A buffer is needed between a steel stop sleeve and the aluminium end cover it strikes at each stroke of an air cylinder.
- Datum: the front face of the sleeve, which is 35 mm across. Chamfers of 0.5 mm leave this face flat from 28 to 34 mm in diameter.
- Behind it the sleeve has a 27 mm recess, 5 mm deep, with a groove 28.4 mm in diameter from 2.5 to 5 mm deep.
- A 20 mm rod runs through the middle and must not rub.
- The cover offers a flat ring, 24 mm inside and 36.2 mm outside.
- Force up to 2.8 kN at up to 300 mm/s, 5 to 60 °C, some oil.
- It must stay on the sleeve when the sleeve is turned or taken off, and be replaceable by hand.
- 12,000 a year.

TPU takes repeated blows and oil, and is elastic enough to snap into place, so no screw or glue is needed.

The pad is 4.5 mm thick and as wide as the sleeve. It meets the cover on a ring from 24 to about 33.8 mm, some 447 mm², so 2.8 kN makes 6.3 MPa. The sleeve presses harder: its flat ring from 28 to 34 mm has only some 292 mm², which makes 9.6 MPa. How far it gives and how long it lasts have to be tested.

A 27 mm collar reaches 4.5 mm into the recess. Its 28 mm barb catches the edge of the groove with a slope that pulls the pad against the sleeve. The hole is 21 mm at its narrowest, 0.5 mm clear of the rod all round. Walls of about 3 to 4.5 mm and 1° of draft suit moulding, with the gate at the edge by the sleeve.

CAD program (OpenSCAD, mm):

```openscad
// Stop pad.

$fn = 96;

BREAK = 0.5;  // radius of the bottom edges, and what the collar's tip loses in diameter
FINE_BREAK = 0.3;
SLEEVE_D = 35;
PAD_T = 4.5;
PAD_DRAFT = 1;
SLEEVE_BORE = 21;
PAD_SEAT_D = 27;
PAD_COLLAR_L = 4.5;
BARB_D = 28;
BARB_Z = 2.3;

// What draft adds to a diameter.
function taper(length, angle) = 2 * length * tan(angle);

// Points of an arc about centre c, from angle a0 to a1.
function arc(c, r, a0, a1, steps = 12) =
    [for (i = [0 : steps])
        let (a = a0 + (a1 - a0) * i / steps)
        c + r * [cos(a), sin(a)]];

mouth = SLEEVE_BORE + taper(PAD_T + PAD_COLLAR_L, PAD_DRAFT);
foot = SLEEVE_D - taper(PAD_T, PAD_DRAFT);

// The bottom corners open to 90 + PAD_DRAFT degrees.
setback = BREAK / tan((90 + PAD_DRAFT) / 2);
fillet_z = -PAD_T + BREAK;

rotate_extrude()
    polygon(concat(
        arc([mouth / 2 + setback, fillet_z], BREAK, 180 + PAD_DRAFT, 270),
        arc([foot / 2 - setback, fillet_z], BREAK, -90, -PAD_DRAFT),
        [
            [SLEEVE_D / 2, 0],
            [PAD_SEAT_D / 2, 0],
            [PAD_SEAT_D / 2, BARB_Z],
            [BARB_D / 2, BARB_Z + FINE_BREAK],
            [(PAD_SEAT_D - BREAK) / 2, PAD_COLLAR_L],
            [SLEEVE_BORE / 2, PAD_COLLAR_L]
        ]
    ));
```
